Spray and melted snow must not pass under the end lids of a vehicle's hull, where lid and rim are held 5 mm apart by the tall heads of the rivet nuts. From the hull's end face and its mid-line, the lid covers 4 to 499.5 mm lengthwise and 263.5 mm to each side; the rim below reaches inward to 30 mm at the end, begins again at 485 mm, and along the sides lies outside 244.5 mm. Seven heads of 13 mm diameter stand in the joint: at 16 mm, on the mid-line and 177 mm each side, and at 125 and 350 mm, 254.5 mm each side. The far edge of the lid is 150 mm from its nearest screw, so the seal must push back only lightly. The yearly need is 60.

The last screw sits 150 mm from the lid's far edge, and a firm seal would lift that edge. I choose extra-soft closed-cell EPDM foam sheet, 8 mm thick; open cells would soak up the melted snow and let it through. The nut heads stop the lid at 5 mm, so the foam is squeezed by 37%, enough to follow the unevenness of a welded rim, and it cannot be crushed further.

It is cut as one flat ring, with no joints to leak at the corners. The outside follows the lid, 527 x 495.5 mm, and the inside follows the rim. That gives bands of 26 mm at the end, 19 mm along the sides and 14.5 mm at the far edge.

Seven 13 mm holes fit round the nut heads. Beside the side nuts only 2.5 mm of foam remains on the outside and 3.5 mm on the inside, the narrowest places of the seal. An adhesive back keeps the ring on the rim when the lid comes off.

The part in CadQuery (millimetres):

```python
"""End gasket."""

import cadquery as cq

SIDES = (1, -1)  # right, left
hull_x = 267  # outer face of each hull wall
wall_t = 2.5
sheet_t = 2  # sheet of the hull's ends and of the lid
tub_lip = 30
tube = 20
rib_w = 30
lid_l = 500
lid_gap = 1
lid_r = 3
gasket_t = 8  # extra-soft foam, squeezed 37% at the screws
rivet_nut_head_d = 13
lid_end_y = 16
lid_end_pitch = 177
lid_side_ys = (125, 350, 530)
inner_x = hull_x - wall_t
rail_x = inner_x - tube / 2
lid_end_holes = [(k * lid_end_pitch, lid_end_y) for k in (-1, 0, 1)]
end_lid_holes = lid_end_holes + [(s * rail_x, y) for s in SIDES for y in lid_side_ys[:2]]
lid_w = 2 * (inner_x - lid_gap)
end_lid_span = (2 * sheet_t, lid_l - lid_gap / 2)
span = end_lid_span
opening = (tub_lip, lid_l - rib_w / 2)
holes = end_lid_holes

window = (
    cq.Workplane("XY", origin=(0, opening[0], 0))
    .box(2 * (inner_x - tube), opening[1] - opening[0], gasket_t, centered=(True, False, False))
    .edges("|Z")
    .fillet(lid_r)
)

result = (
    cq.Workplane("XY", origin=(0, span[0], 0))
    .box(lid_w, span[1] - span[0], gasket_t, centered=(True, False, False))
    .edges("|Z")
    .fillet(lid_r)
    .cut(window)
    .faces(">Z")
    .workplane(origin=(0, 0, 0))
    .pushPoints(holes)
    .hole(rivet_nut_head_d)
)
```
